Two 19 kg batteries stand side by side in a lifter's battery box with a 10 mm gap between them, and one part must hold both down when the machine jolts. Two upright M6 rods rise through the gap, 107 mm apart; take the point midway between them, level with the battery tops, as datum. The tops are flat beside the gap from 88 mm behind it to 30 mm ahead; further forward they drop by 18 mm round the terminals. Live terminal posts, 17 mm across and flush with the tops, stand there, 54 mm ahead and 34 mm to either side. The box lid is 22 mm above. Allow for an upward force equal to the batteries' weight, about 370 N. Make 150 a year.

One bar across the gap can hold both batteries, provided that it stays away from the live posts. It is a flat S235 strip, 150 × 40 × 4 mm, laser-cut and zinc-plated.

The width is the choice that matters. At 40 mm it laps 15 mm onto each battery. The posts' near edges are 34 − 8.5 = 25.5 mm from the middle, so 5.5 mm remains between metal and terminal. A bar 51 mm wide would touch both posts and, through the rods, make the chassis live.

The 150 mm length reaches 21 mm past each rod and stays within the batteries' length; its front end hangs free over the recesses round the posts, and the front rod stands 53.5 − 30 = 23.5 mm beyond the flat tops. Two 6.6 mm holes 107 mm apart drop over the rods. Even if the whole 370 N pushed up midway between the rods, 370 × 107 / 4 = 9.9 N m on 107 mm³ would give 93 MPa, so 4 mm is enough for the jolt. It also leaves 18 mm under the lid for nuts and rod ends. It isn't enough for a hard-tightened front nut: with nothing under the bar there, a pull of 235 × 107 / 23.5 = 1,070 N starts to bend it, and an M6 nut at its usual torque pulls several times that. So the nuts are self-locking, and are turned only until the bar lies on both cases. The corners are rounded to 5 mm, to spare the cases and the fitter's hands.

The part in FreeCAD (millimetres):

```python
"""Battery clamp."""

import FreeCAD as App
import Part
from FreeCAD import Vector

CLEAR = {3: 3.4, 4: 4.5, 5: 5.5, 6: 6.6, 8: 9, 10: 11, 12: 13.5}  # ISO 273 clearance holes
BEARER_X = (-365, -258)


def holes(d, *places):
    return [Part.makeCylinder(d / 2, t + 2, Vector(x, y, -1)) for x, y in places]


length = 150
width = 40
t = 4
d = CLEAR[6]
places = [(x - sum(BEARER_X) / 2, 0) for x in BEARER_X]
r = 5

bar = Part.makeBox(length, width, t, Vector(-length / 2, -width / 2, 0))
bar = bar.makeFillet(r, [e for e in bar.Edges if e.BoundBox.ZLength > t / 2])
bar = bar.cut(holes(d, *places))

result = bar
Part.show(result)
```
